Water for the left bow thruster needs a smooth way from its duct to the front panel. Datum: x left of the centreline, y aft, z up from the ground.

The duct's centre is (185, −309, 308). Its axis is level and runs forward and inward at 45°. Its bore is 92 mm, with a socket at the end, 97.6 mm in diameter and 8 deep, whose floor is 20 from the centre. The propeller, 88 mm across, turns at 3000 rpm and reaches 28 from the centre toward the panel, so its front part runs inside the liner.

The seat on the panel passes y −394 at z 308 and leans forward 3.8° going up. M4 inserts are at (x, z) = (20, 313), (180, 303), (104, 366) and (96, 250). Below z 297 the wall lies 4.6 mm further back. Keep a circle of 107 mm round x 0, z 379 free for the camera dome.

Thrust is 50 N, taken by the duct. Expect drifting debris. Twelve a year.

A round tube cut at 45° by a leaning face gives an oval mouth, with a flange that fits only this corner. Powder-printed PA12 makes that in one piece without a mould, and twelve a year would not pay for one. It is filled and painted.

The bore stays 92 mm, so there is no step in the flow. Outside it is 97 mm, a 2.5 mm wall, which enters the socket with 0.3 mm of play all round and stops 0.3 mm off its floor. The flange can then pull down on the panel without the tube bottoming first. A 0.8 mm chamfer leads it in.

The flange is an ellipse of about 158 × 114 mm, 3 mm thick, with four small ears for the screws. Its lower part is thickened backward by 4.6 mm to reach the set-back wall, so the lowest screw does not bend it. The inner edge is trimmed where it would enter the dome's circle.

Through an open mouth debris, or a hand, could reach the propeller, which turns only about 50 mm behind the mouth's nearest edge. So a grid crosses the mouth, flush with the flange and printed in one with it: ribs 1.5 mm thick and 12 mm deep, running along the tunnel's axis, with square gaps of 10 mm, and smaller ones along the wall. It ends about 38 mm short of the blades. On the slanted mouth each upright rib starts 11.5 mm behind the next, so shallower ones would leave a wider gap for a finger that comes in askew. In reverse the thruster draws water in at the flank, so the same grid, with the same ribs and gaps, is asked of the designer of the liner there. Each blocks about a quarter of the bore, so the thrust must be measured with both in place.

CAD program (CadQuery, mm):

```python
"""Left bow liner, drawn from its mouth: the origin is where the duct's axis meets the seat on the panel, Z points out of the panel, X toward the centreline and Y down."""

import math
import cadquery as cq

CLEAR = {4: 4.5}
PLATE_T = 6.35
WALL = 4
SEAM_GAP = 0.5
SWELL = 0.3  # room for a formed wall that comes out thick
BOW_LOW = 297
DOME_Z = 379
DOME_HOLE = 107
TUNNEL_Z, TUNNEL_BORE, LINER_D, FLANGE_T = 308, 92, 97, 3
DUCT_X, DUCT_Y = 185, -309  # the tunnel cuts the corner at 45 degrees through this point
DUCT_L = 56
SOCKET_L = 8
GRID_GAP, RIB_T, RIB_DEPTH = 10, 1.5, 12  # the grid keeps hands and debris off the propeller; its depth is along the tunnel
NOSE_Y = -335 - PLATE_T  # front face of the plate that carries the dome camera
EYE_L = 43
CHEEK = [(-385, 176), (-402, 432)]  # the edge of the hull's side outline, as (y, z)
TUB_SETBACK = WALL + 0.3 + SWELL  # how far the wall below BOW_LOW lies behind the flange's seat

# Where the tunnel meets the face: the frame there (X the way in which it leans outward), and the secant of its slant
(y0, z0), (y1, z1) = CHEEK
normal = cq.Vector(0, z0 - z1, y1 - y0).normalized()
face = cq.Vector(0, y0 + (y1 - y0) * (TUNNEL_Z - z0) / (z1 - z0), TUNNEL_Z) + normal * SWELL
duct = cq.Vector(DUCT_X, DUCT_Y, TUNNEL_Z)
outward = cq.Vector(-1, -1, 0).normalized()
secant = 1 / outward.dot(normal)
reach = (face - duct).dot(normal) * secant
frame = cq.Plane(duct + outward * reach, outward - normal * (1 / secant), normal)
hull = cq.Location(frame).inverse  # places hull coordinates in the liner's frame

# The tunnel's axis, seen from the mouth
lean = math.acos(1 / secant)
way = cq.Vector(math.sin(lean), 0, math.cos(lean))
up = cq.Vector(frame.xDir.z, frame.yDir.z, frame.zDir.z)
tunnel = cq.Plane(way * -reach, up, way)
start = cq.Plane(way * (DUCT_L / 2 - SOCKET_L + 0.3 - reach), up, way)

a, b = TUNNEL_BORE / 2 * secant + 14, TUNNEL_BORE / 2 + 11
ears = [(a + 1, 0), (0, b + 1), (-a - 1, 0), (0, -b - 1)]


def flange(height):
    return (
        cq.Workplane("XY")
        .ellipse(a, b)
        .extrude(height)
        .pushPoints(ears)
        .circle(6)
        .extrude(height)
    )


tube = (
    cq.Workplane(start)
    .circle(LINER_D / 2)
    .extrude(reach + TUNNEL_BORE)
    .faces("<Z")
    .edges()
    .chamfer(0.8)
    .cut(cq.Workplane("XY", origin=(0, 0, FLANGE_T / 2)).rect(800, 800).extrude(400))
    .union(flange(FLANGE_T))
)

# a pad reaches back to the lower wall, and the rim clears the dome
below = cq.Workplane("XY", origin=(0, 0, BOW_LOW - SEAM_GAP - 100)).box(600, 1200, 200)
dome = cq.Workplane("XZ", origin=(0, NOSE_Y - EYE_L, DOME_Z)).circle(DOME_HOLE / 2).extrude(30)
tube = (
    tube.union(flange(-TUB_SETBACK).intersect(cq.Workplane(obj=below.val().moved(hull))))
    .cut(cq.Workplane(obj=dome.val().moved(hull)))
    .cut(cq.Workplane(start).circle(TUNNEL_BORE / 2).extrude(reach + 2 * TUNNEL_BORE))
)

# seen along the tunnel; a gap lies on the axis, so none at the wall is wider
gaps = (
    cq.Workplane(tunnel)
    .rarray(GRID_GAP + RIB_T, GRID_GAP + RIB_T, 9, 9)
    .rect(GRID_GAP, GRID_GAP)
    .extrude(reach + TUNNEL_BORE)
)
# the ribs follow the slanted mouth
slab = cq.Workplane("XY", origin=(0, 0, FLANGE_T)).rect(600, 600).extrude(-RIB_DEPTH / secant)
grid = (
    cq.Workplane(tunnel)
    .circle(TUNNEL_BORE / 2 + 1)
    .extrude(reach + TUNNEL_BORE)
    .intersect(slab)
    .cut(gaps)
)
tube = tube.union(grid)

# screw holes; the lowest one also passes through the pad
holes = cq.Workplane("XY").pushPoints(ears).circle(CLEAR[4] / 2).extrude(FLANGE_T)
pad_hole = (
    cq.Workplane("XY", origin=(0, b + 1, FLANGE_T))
    .circle(CLEAR[4] / 2)
    .extrude(-FLANGE_T - TUB_SETBACK)
)

result = tube.cut(holes).cut(pad_hole)
```
